Under the lowest load level of a delivery robot lie its computers, and this part closes the 320 x 300 mm opening over them, keeps out spilled drinks and bears 10 kg of goods. Positions are from the deck's middle, with y rearward. It lies inside a rim of 358 x 398 mm with 48 mm corners, which rises 15 mm above its seats. Those are twelve M4 nuts at (±48, -168), (±70, -128), (±168, -100), (±168, 10), (±168, 120) and (±55, 188), standing 2 mm over the deck; a 3 mm foam seal, 16 mm wide, rings the opening, whose rear corners are cut off. A mast 80 mm wide rises through the front; its back is at y = -146 at the seats, and leans rearward by 5 degrees. The deck is cut out round it, and a collar of the seal hugs it there. The screen on its front hangs over the hatch's front 8 mm, 17 mm above the seats. Dealers must lift it out with the mast in place; 500 a year.

One flat sheet does it, cut by laser from 5052 aluminium, which needs no paint under a mat. It measures 357 x 397 mm, 0.5 mm clear of the rim all round.

Thickness follows from sag. Taken as a strip 300 mm wide over the 336 mm between the side screws, 3 mm sags 1.7 mm under 100 N in the middle; 2 mm would sag 5.6 mm and work the seal.

The mast's slot is open to the front, so the hatch lifts over the rim and slides away rearward. It is 83 mm wide and reaches back to y = -142.6, because the leaning mast comes closer as the hatch rises. The hatch's rear edge must go up first: lifted level, the 3 mm sheet would meet the screen after 14 mm, 1 mm short of clearing the rim.

The nuts hold it 2 mm off the deck, which squeezes the foam by a third. Its twelve holes are countersunk for a flat top. Two 20 mm finger holes at (±152, 176) lie outside the seal, so they do not lead to the computers.

CAD program (CadQuery, mm):

```python
"""Deck hatch. It fills the rim, and is the floor of the deck's basin. Its two finger holes lie outside the gasket."""

import math
import cadquery as cq

grid = lambda dx, dy, x=0, y=0: [(x + sx * dx / 2, y + sy * dy / 2) for sy in (-1, 1) for sx in (-1, 1)]
BOX_W = 382
BOX_L = 422
BOX_Z = 226
FLOOR_T = 4
FLOOR_TOP = BOX_Z + FLOOR_T
DECK_Z = 378
RIM_R = 60
RIM_W = 12
RIM_H = 20
PLATE_T = 3
DECK_PILLARS = grid(304, 352)
GASKET_GAP = 2
HATCH_SCREWS = [(s * x, y) for x, y in ((48, -168), (70, -128), (168, -100), (168, 10), (168, 120), (55, 188)) for s in (-1, 1)]
HATCH_Z = PLATE_T + GASKET_GAP
FINGER = 20
MAST_Y = -199
MAST_LEAN = 5
MAST_W = 80
MAST_D = 40
FOOT_T = 4
SINK_HOLE = {3: 3.4, 4: 4.8, 5: 5.5}
SINK = 2.24  # countersink over thread, ISO 10642
tan = lambda degrees: math.tan(math.radians(degrees))
cos = lambda degrees: math.cos(math.radians(degrees))
mast_front = lambda z: MAST_Y + (z - FLOOR_TOP - FOOT_T) * tan(MAST_LEAN)
mast_back = lambda z: mast_front(z) + MAST_D / cos(MAST_LEAN)

inset = RIM_W + 0.5
gap = 1.5  # the deck's gap allows for the welded foot
start = -BOX_L / 2 - 10
back = mast_back(DECK_Z + RIM_H + HATCH_Z) + gap

mast_notch = (
    cq.Workplane("XY")
    .center(0, (start + back) / 2)
    .rect(MAST_W + 2 * gap, back - start)
    .extrude(PLATE_T)
    .edges("|Z")
    .fillet(3)
)

hatch = (
    cq.Workplane("XY")
    .rect(BOX_W - 2 * inset, BOX_L - 2 * inset)
    .extrude(PLATE_T)
    .edges("|Z")
    .fillet(RIM_R - inset)
    .cut(mast_notch)
)
hatch = (
    hatch.faces(">Z")
    .workplane(origin=(0, 0, PLATE_T))
    .pushPoints(DECK_PILLARS[2:])
    .hole(FINGER)
)
hatch = (
    hatch.faces(">Z")
    .workplane(origin=(0, 0, PLATE_T))
    .pushPoints(HATCH_SCREWS)
    .cskHole(SINK_HOLE[4], SINK * 4, 90)
)

result = hatch
```
